- Bumper and landing foot for a drone's motor pad; 600 a year.
- Datum: motor axis, underside of the arm; x outward along the arm, z up, mm.
- The pad is carbon, 6 thick. Corners (x, y, radius): (−19.5, ±4.9, 6), (−6.3, ±14.5, 14), (7.5, 14.5, 14), (14.5, 5.5, 12), (14.5, −1.6, 3), (25.3, −8.2, 3), (14.8, −14.5, 14). Inboard runs a neck 9.8 wide.
- Four M3 motor screws come up from below at (±6.7, ±6.7) and must stay tight.
- Three leads of 2 diameter, side by side on a 2.1 pitch, drop at x = −10 through a slot 6.8 x 9 centred at x = −11. They then run inboard, centred at z = −1.9. Bend radius at least 6. The slot's edge must not touch them.
- Lead covers begin at x = −19.5 or further inboard. The ground is at z = −18.
- The craft weighs 11 N and may land on one foot.

One soft part can be bumper, foot and lead bushing together. TPU takes the knocks, and 600 a year justify a small mould. Everything opens straight up or down, so the mould needs no slides.

A 1.4 mm wall wraps the pad with 0.1 mm of play, up to the arm's top face, and stops at x = −18.3 before the lead covers. The floor is 3 mm thick. TPU creeps under a screw head, so the four holes are 4.5 mm wide and take 3 mm steel sleeves, which carry the clamping force to the arm.

The foot is a cone, 12 mm wide at the floor and 9 mm at the ground, with a rounded tip. It is hollow from above with walls of about 2.2 mm, so it gives on landing and has no thick core to sink in the mould.

A collar fills the arm's slot to 0.2 mm below the top. Its way for the leads turns inboard over a saddle of 5.1 mm radius. A lead pulled down on it bends its centre line at 5.1 + 1 = 6.1 mm, and the minimum is 6 mm. A saddle of 4.95 mm would give 5.95 mm and miss that by 0.05 mm. At the slot's edge, the 5.1 mm saddle leaves 0.37 mm of TPU between the carbon and the leads.

The model, in FreeCAD:

```python
"""Guard B."""

import math
import FreeCAD as App
import Part
from FreeCAD import Vector

ARM_Z = 18  # height of the arm's underside above the ground
ARM_T = 6
NECK_HALF = 4.9
MOTOR_PAD = [(-19.5, -NECK_HALF, 6), (-6.3, -14.5, 14), (7.5, -14.5, 14), (14.5, -5.5, 12), (14.5, 1.6, 3),
             (25.3, 8.2, 3), (14.8, 14.5, 14), (-6.3, 14.5, 14), (-19.5, NECK_HALF, 6)]  # x, y, corner radius
MOTOR_PCD = 19  # four M3: the mounting face of a 2807 motor
LEAD_SLOT = (-11, 6.8, 9)  # middle, length, width: the motor leads drop through the pad, in a collar of the guard
GUARD_WALL, GUARD_PLAY, GUARD_FLOOR, GUARD_END = 1.4, 0.1, 3, -18.3
SLEEVE_D = 4.5  # the motor screws clamp the arm through sleeves in the guard's soft floor
FOOT_D, FOOT_TIP_D, FOOT_WALL = 12, 9, 2
LEAD_D, LEAD_BEND, LEAD_PITCH, LEAD_DROP_X = 2, 6.1, 2.1, -10  # 18 AWG, three side by side
LEAD_UNDER = -1.9


def rounded(corners):
    """A polygon through (x, y, corner radius)."""
    area = sum(a[0] * b[1] - b[0] * a[1] for a, b in zip(corners, corners[1:] + corners[:1]))
    corners = corners[::1 if area > 0 else -1]
    points = [Vector(c[0], c[1], 0) for c in corners]
    bends = []
    for i, (corner, point) in enumerate(zip(corners, points)):
        if corner[2:] and corner[2]:
            radius = corner[2]
            back = (points[i - 1] - point).normalize()
            ahead = (points[(i + 1) % len(points)] - point).normalize()
            half = back.getAngle(ahead) / 2
            reach = radius / math.tan(half)
            middle = point + (back + ahead).normalize() * (radius / math.sin(half) - radius)
            bends.append((point + back * reach, middle, point + ahead * reach))
        else:
            bends.append((point,))
    edges = []
    for last, bend in zip(bends[-1:] + bends[:-1], bends):
        edges.append(Part.LineSegment(last[-1], bend[0]).toShape())
        if len(bend) == 3:
            edges.append(Part.Arc(*bend).toShape())
    return Part.Face(Part.Wire(edges))


def both(points):
    """Points of the right side, followed by their mirror images on the left."""
    return [*points, *[(-p[0], *p[1:]) for p in reversed(points)]]


def square(pitch, y=0):
    return both([(pitch / 2, y + pitch / 2), (pitch / 2, y - pitch / 2)])


MOTOR_HOLES = square(MOTOR_PCD / math.sqrt(2))


def pad_outline(hand, grow):
    """The arm's pad with a piece of its neck, grown all round."""
    pad = rounded([(x, y * hand, r) for x, y, r in [*MOTOR_PAD, (-30, NECK_HALF, 0), (-30, -NECK_HALF, 0)]])
    return pad.makeOffset2D(grow)


def lead_way():
    """The way of three leads through a guard: down its collar, round a saddle that covers the edge of the arm's slot, and out along the arm."""
    half, saddle = LEAD_D / 2 + 0.15, LEAD_BEND - LEAD_D / 2  # a lead that lies on the saddle bends at LEAD_BEND
    side = [(LEAD_DROP_X + half, ARM_T - 0.2), (LEAD_DROP_X - half, ARM_T - 0.2), (LEAD_DROP_X - half, LEAD_UNDER + half, saddle),
            (GUARD_END, LEAD_UNDER + half), (GUARD_END, -GUARD_FLOOR), (LEAD_DROP_X + half, -GUARD_FLOOR)]
    reach = LEAD_PITCH + half + 0.1
    profile = rounded(side).rotated(Vector(0, 0, 0), Vector(1, 0, 0), 90)
    return profile.translated(Vector(0, -reach, 0)).extrude(Vector(0, 2 * reach, 0))


hand = -1

drop = ARM_Z - GUARD_FLOOR
guard = pad_outline(hand, GUARD_PLAY + GUARD_WALL).extrude(Vector(0, 0, GUARD_FLOOR + ARM_T))
guard.translate(Vector(0, 0, -GUARD_FLOOR))
guard = guard.cut(pad_outline(hand, GUARD_PLAY).extrude(Vector(0, 0, ARM_T)))
guard = guard.cut(Part.makeBox(20, 40, 20, Vector(GUARD_END - 20, -20, -10)))

foot = Part.makeCone(FOOT_TIP_D / 2, FOOT_D / 2, drop, Vector(0, 0, -ARM_Z))
foot = foot.makeFillet(1.5, [min(foot.Edges, key=lambda e: e.CenterOfMass.z)])
guard = guard.fuse(foot).removeSplitter()
guard = guard.cut(Part.makeCone(FOOT_TIP_D / 2 - FOOT_WALL, FOOT_D / 2 - FOOT_WALL, ARM_Z - FOOT_WALL,
                                Vector(0, 0, FOOT_WALL - ARM_Z)))

for x, y in MOTOR_HOLES:
    guard = guard.cut(Part.makeCylinder(SLEEVE_D / 2, GUARD_FLOOR, Vector(x, y, -GUARD_FLOOR)))

length, width = LEAD_SLOT[1] - 2 * GUARD_PLAY, LEAD_SLOT[2] - 2 * GUARD_PLAY
collar = rounded([(LEAD_SLOT[0] + i * length / 2, j * width / 2, 1.6) for i, j in [(-1, -1), (1, -1), (1, 1), (-1, 1)]])
guard = guard.fuse(collar.extrude(Vector(0, 0, ARM_T - 0.2))).removeSplitter()
guard = guard.cut(lead_way())

result = guard.removeSplitter()
Part.show(result)
```
